This forearm joins a robot's elbow gearbox to the reducer that turns its wrist. Positions run forward from the elbow's joint face.

- Elbow: register 150, 14 deep; twelve M10 on a 196 circle.
- Wrist reducer: flange face at 468, spigot 195 reaching 25 back, twelve M8 on a 214 circle.
- A 60 mm shaft runs through. Its 50 x 80 x 16 bearing lies from −10 to 6 and must stay fixed when warm.
- Shaft seals, 75 outside, with floors at 16 and 416, keep the space between them dry.
- The reducer's oil needs a filler and a drain.
- Two hose clamps (M6, 28 apart) sit at 123 and 343, 78 above the axis.
- An M8 gauge seat faces rearward at 451, 125 below the axis.
- Peak loads: 12.25 kN m bending, 2.45 kN m torsion.
- Its weight hangs on the shoulder, so keep it light.
- 50 a year.

Light weight and a closed hollow form point to a cored sand casting in A356. It is heat-treated to T6 and then milled at both ends. Fifty a year would not carry a die.

The barrel is 140 outside and 108 inside, thinning to a wall of about 14 at its front. There the section modulus is about 159,000 mm³, so the full 12.25 kN m gives 77 MPa, roughly half of what the alloy yields at. Torsion adds little.

The rear flange is 22 thick, and a 9.8 spigot centres it in the elbow. The bearing seat is bored for a tight fit, but aluminium grows away from a steel ring when warm. I therefore tap six M6 round it for a clamping plate, which presses only on a ring that stands proud. A standard ring may be up to 0.12 narrower than its 16, and in a seat 15.9 deep it would lie 0.02 below the face, where the plate does not hold it. So I make the seat 15.8 deep, which leaves every ring 0.08 to 0.2 proud.

Two inner walls carry the seals. Pads, bosses and the gauge lug are cast on.

The model, in build123d:

```python
"""Forearm tube, forward along x with z up; the elbow's joint face is at x = 272."""

import functools
import math
from typing import NamedTuple
from build123d import *

STOCK = 3  # machining allowance on castings
LEAD = 0.5  # lead-in chamfer
RAMP = (2.5, 30)  # lead-in for an O-ring or a lip seal: length and angle
PROUD = 0.2  # a bearing's ring of full width stands out of its seat by this, so that its keeper presses even on one 0.12 narrower
PLAY = 0.04  # comes off a spigot or a running shaft
TIGHT = 0.02  # interference of a bearing's ring or a pressed pin
PITCH = {3: 0.5, 4: 0.7, 5: 0.8, 6: 1, 8: 1.25, 10: 1.5, 12: 1.75, 16: 2, 20: 2.5, 24: 3}
CLEAR = {3: 3.4, 4: 4.5, 5: 5.5, 6: 6.6, 8: 9, 10: 11, 12: 13.5, 16: 17.5, 20: 22, 24: 26}
HEAD = {3: (5.5, 2.5), 4: (7, 3), 5: (8.5, 4), 6: (10, 5), 8: (13, 6), 10: (16, 8), 12: (18, 10), 16: (24, 14), 20: (30, 17)}  # across, key
X, Y, Z = Vector(1, 0, 0), Vector(0, 1, 0), Vector(0, 0, 1)
MIDDLE = [(0, 0)]


def facing(way, x=0, y=0, z=0):
    """The plane through a point that looks along an axis."""
    return Plane((x, y, z), x_dir=Y if way.X else X, z_dir=way)


def ring(pcd, angles, start=0):
    """Points on a pitch circle: so many, evenly spaced, or at the angles listed."""
    angles = [360 * k / angles for k in range(angles)] if isinstance(angles, int) else angles
    return [(pcd / 2 * math.cos(math.radians(a + start)), pcd / 2 * math.sin(math.radians(a + start))) for a in angles]


def corners(w, h, x=0, y=0):
    return [(x + i * w / 2, y + j * h / 2) for i, j in ((1, 1), (-1, 1), (-1, -1), (1, -1))]


class Seat(NamedTuple):
    """A round machined face in `plane`, cleared for `high` above it. kind: "face" (open all round), "recess", "fit", "spigot" (round a boss of `inner`) or "back" (under a flange)."""
    name: str
    plane: Plane
    d: float
    high: float
    inner: float = 0
    kind: str = "face"
    lead: tuple = (LEAD, 45)


class Holes(NamedTuple):
    """Holes that go down from `plane`. kind: "drill", "tap", "ream" or "notch" (ends in a drill's point); sink: a counterbore's diameter and depth; way: a wall that the tap drill goes on through."""
    name: str
    plane: Plane
    points: list
    d: float
    depth: float
    kind: str = "drill"
    through: bool = False
    sink: tuple = (0, 0)
    way: float = 0
    fine: float = 0

    @property
    def pitch(self):
        return self.fine or PITCH[self.d] if self.kind == "tap" else 0


def tapped(name, plane, points, d, depth, through=False, **more):
    return Holes(name, plane, points, d, depth, "tap", through, **more)


def cleared(name, plane, points, screw, depth, sink=0):
    return Holes(name, plane, points, CLEAR[screw], depth, "drill", True, (HEAD[screw][0] + 2, sink) if sink else (0, 0))


class Reducer(NamedTuple):
    """A cycloidal reducer with its main bearings and lip seal. Its flange seats on z = 0, and its carrier looks along +z."""
    body: float
    flange: float
    pcd: float
    count: int
    screw: int
    carrier: float
    out_points: list
    out_screw: int
    back: float
    thick: float
    front: float
    face: float
    bore: float
    ratio: float
    kg: float
    rated: float

    @property
    def points(self):
        return ring(self.pcd, self.count, 180 / self.count)

    @property
    def play(self):
        """Comes off both spigots."""
        return round(self.body / 3000, 2)


R4 = Reducer(195, 232, 214, 12, 8, 170, ring(145, 8, 22.5), 10, 25, 25, 43, 55, 64, 33, 19, 980)
J4_D, J5_D, J6_D = 60, 38, 20  # the three coaxial wrist shafts
SEALS = {"J4 shaft seal": (J4_D, 75, 8), "J5 shaft seal": (J5_D, 62, 7), "J6 shaft seal": (J6_D, 26, 4), "Journal seal": (60, 80, 7)}
PLUG_D = 12
PLUG_PITCH = 1.5


def rounded(points, radius=0):
    """A polygon with round corners; a point's third number is its own radius."""
    with BuildSketch() as sketch:
        flat = [tuple(p[:2]) for p in points]
        area = sum(a[0] * b[1] - b[0] * a[1] for a, b in zip(flat, flat[1:] + flat[:1]))
        Polygon(*(flat if area > 0 else flat[::-1]), align=None)
        for x, y, r in ((*p, radius)[:3] for p in points):
            if r:
                fillet(sketch.vertices().sort_by_distance((x, y, 0))[0], r)
    return sketch.sketch


def banded(*circles):
    """The outline of a band stretched anticlockwise round circles (x, y, r)."""
    runs = []
    for (x0, y0, r0), (x1, y1, r1) in zip(circles, circles[1:] + circles[:1]):
        turn = math.atan2(y1 - y0, x1 - x0) - math.acos((r0 - r1) / math.hypot(x1 - x0, y1 - y0))
        out = Vector(math.cos(turn), math.sin(turn))
        runs.append((Vector(x0, y0) + out * r0, Vector(x1, y1) + out * r1))
    with BuildSketch() as sketch:
        with BuildLine():
            for (a, b), (c, _) in zip(runs, runs[1:] + runs[:1]):
                Line(a, b)
                TangentArc(b, c, tangent=b - a)
        make_face()
    return sketch.sketch


def slab(sketch, z0, z1, plane=Plane.XY, edge=0, taper=0):
    """A sketch extruded from z0 to z1 above a plane, with both rims rounded by `edge`."""
    with BuildPart() as part:
        with BuildSketch(plane.offset(z0)):
            add(sketch)
        extrude(amount=z1 - z0, taper=taper)
        if edge:
            fillet(part.faces().filter_by(plane).edges(), edge)
    return part.part


def spun(profile, plane=Plane.XY):
    """A profile of (radius, height[, corner radius]) revolved about a plane's normal."""
    with BuildPart() as part:
        with BuildSketch(Plane(plane.origin, x_dir=plane.x_dir, z_dir=-plane.y_dir)):
            add(rounded(profile))
        revolve(axis=Axis(plane.origin, plane.z_dir))
    return part.part


def drum(d, z0, z1, plane=Plane.XY, bore=0):
    return spun([(bore / 2, z0), (d / 2, z0), (d / 2, z1), (bore / 2, z1)], plane)


def cutters(feature):
    """What a seat or a set of holes takes away."""
    r = feature.d / 2
    if isinstance(feature, Seat):
        if feature.kind in ("fit", "spigot") and feature.lead:
            long, angle = feature.lead
            top, flare, boss = feature.high + 0.1, (long + 0.1) * math.tan(math.radians(angle)), feature.inner / 2
            if feature.kind == "fit":
                return [spun([(0, 0), (r, 0), (r, feature.high - long), (r + flare, top), (0, top)], feature.plane)]
            return [spun([(boss, 0), (r, 0), (r, top), (boss - flare, top), (boss, feature.high - long)], feature.plane)]
        return [drum(feature.d, 0, feature.high, feature.plane, feature.inner * (feature.kind in ("spigot", "back")))]
    wide, deep = feature.sink
    profile = [(0, 1), (wide / 2, 1), (wide / 2, -deep), (r, -deep)] if deep else [(0, 1), (r, 1)]
    end = feature.depth + feature.through
    profile.append((r, -end))
    if feature.kind == "notch":
        end += 0.6 * r
    elif feature.kind == "tap" and not feature.through:
        core, end = r - feature.pitch / 2, max(end + 3 * feature.pitch, feature.way + 1)
        profile += [(core, -feature.depth), (core, -end)]
    hole = spun([*profile, (0, -end)])
    return [feature.plane.location * Pos(x, y) * hole for x, y in feature.points]


def hollowed(skin, rooms):
    with BuildPart() as part:
        add(skin)
        for room in rooms:
            add(room, mode=Mode.SUBTRACT)
    return part.part


def oil_port(plane, wall):
    """For a filler or drain plug"""
    return tapped("oil port", plane, MIDDLE, PLUG_D, min(wall, 13), wall <= 15, way=wall, fine=PLUG_PITCH)


LONG_STEM = 60
GAUGE_GAP = 2


def gauge_hole(plane, wall):
    return tapped("gauge cartridge", plane, MIDDLE, 8, 10, way=wall)


GEARBOX_X = (150, 272)
STACK_X = GEARBOX_X[1] - 10
TUBE_SPIGOT, TUBE_SCREWS = 150, ring(196, 12, 15)
TUBE_R, TUBE_FLANGE_T, J4_SEAT = 70, 22, 740
TUBE_X, SPIGOT_X = GEARBOX_X[1], STACK_X + PROUD
TUBE_PADS = (395, 615)
TUBE_SKIN = [(0, SPIGOT_X - STOCK), (78, SPIGOT_X - STOCK), (78, TUBE_X - STOCK), (110, TUBE_X - STOCK), (110, TUBE_X + TUBE_FLANGE_T + 2), (84, TUBE_X + TUBE_FLANGE_T + 2, 2), (84, 318), (81, 319), (TUBE_R + 3, 374), (TUBE_R, 375),
             (TUBE_R, 640), (TUBE_R + 3, 641), (TUBE_R + 4, 650, 8), (89, 670), (93, 671), (96, 700, 5), (116, 708, 5), (116, J4_SEAT + STOCK), (0, J4_SEAT + STOCK)]
J4_SEAL_X = (TUBE_X + 16, J4_SEAT - 52)  # the floors of the seals that keep the tube between them dry
TUBE_ROOM = [(0, 240), (33, 240), (33, 293), (68, 298, 8), (65, 325, 20), (54, 370, 40), (54, 632, 20), (59, 652, 20), (78, 681, 6), (33, 683), (33, 699), (80, 699, 4), (80, 760), (0, 760)]
BEARING_PLATE_SCREWS, SPIGOT_FACE = ring(100, 6), facing(-X, SPIGOT_X)
TUBE_CUTS = [
    Seat("spigot face", SPIGOT_FACE, 162, STOCK + 1, 60),
    Seat("spigot", facing(-X, TUBE_X), 226, TUBE_X - SPIGOT_X, TUBE_SPIGOT - 2.5 * PLAY, "spigot"),
    Seat("bearing seat", facing(-X, STACK_X + 16), 80 - 2 * TIGHT, 16 - PROUD, 60, "fit"),
    Seat("rear seal seat", facing(-X, J4_SEAL_X[0]), SEALS["J4 shaft seal"][1], 10, 56, "fit"),
    tapped("bearing plate screws", SPIGOT_FACE, BEARING_PLATE_SCREWS, 6, 17),
    cleared("flange screws", facing(-X, TUBE_X), TUBE_SCREWS, 10, TUBE_FLANGE_T + 2),
    Seat("washer face", facing(-X, TUBE_X + TUBE_FLANGE_T + 6), 260, 6, 174, "back"),
    Seat("reducer flange seat", facing(X, J4_SEAT), 238, STOCK + 1, 180),
    Seat("reducer bore", facing(X, J4_SEAT - 28), R4.body, 28, 145, "fit", RAMP),
    Seat("front seal seat", facing(X, J4_SEAL_X[1]), SEALS["J4 shaft seal"][1], 11, 56, "fit"),
    tapped("reducer screws", facing(X, J4_SEAT), R4.points, R4.screw, 18),
]
SMALL_CLAMP_HOLES = [(-14, 0), (14, 0)]
TUBE_CLAMPS = [Plane((x, 0, TUBE_R + 8), x_dir=Y, z_dir=Z) for x in TUBE_PADS]
J4_GAUGE_R = 125
J4_GAUGE = facing(-X, J4_SEAT + R4.face - 10 - GAUGE_GAP - LONG_STEM, 0, -J4_GAUGE_R)
J4_PORTS = [oil_port(Plane(Rot(turn, 0, 0) * facing(-Z, 708, 0, -R4.flange / 2 - 1).location), 39) for turn in (150, 30)]  # filled with the forearm level
TUBE_JIG = [gauge_hole(J4_GAUGE, 15), *J4_PORTS, *(tapped("clamp screws", plane, SMALL_CLAMP_HOLES, 6, 13) for plane in TUBE_CLAMPS)]


def j4_lug(x0, x1):
    return slab(banded((0, -J4_GAUGE_R, 11), (0, -100, 14)), x0, x1, facing(X))


@functools.cache
def tube_form():
    with BuildPart() as part:
        add(spun(TUBE_SKIN, facing(X)))
        add([slab(rounded(corners(48, 28), 8), -18, 0, plane) for plane in TUBE_CLAMPS])
        add([slab(banded((-y, -z, 11), (y, z, 11)), TUBE_X + 2, TUBE_X + 14, facing(X)) for y, z in ring(234, (30, 150))])  # clamping lugs
        add([j4_lug(J4_GAUGE.origin.X, J4_SEAT - 2), *(drum(24, -28, 0, port.plane) for port in J4_PORTS)])
    return part.part, [spun(TUBE_ROOM, facing(X))]


blank = hollowed(*tube_form())
features = TUBE_CUTS + TUBE_JIG

with BuildPart() as part:
    add(blank)
    for kind in (Seat, Holes):
        if tools := [tool for feature in features if isinstance(feature, kind) for tool in cutters(feature)]:
            add(tools, mode=Mode.SUBTRACT)

result = part.part
```
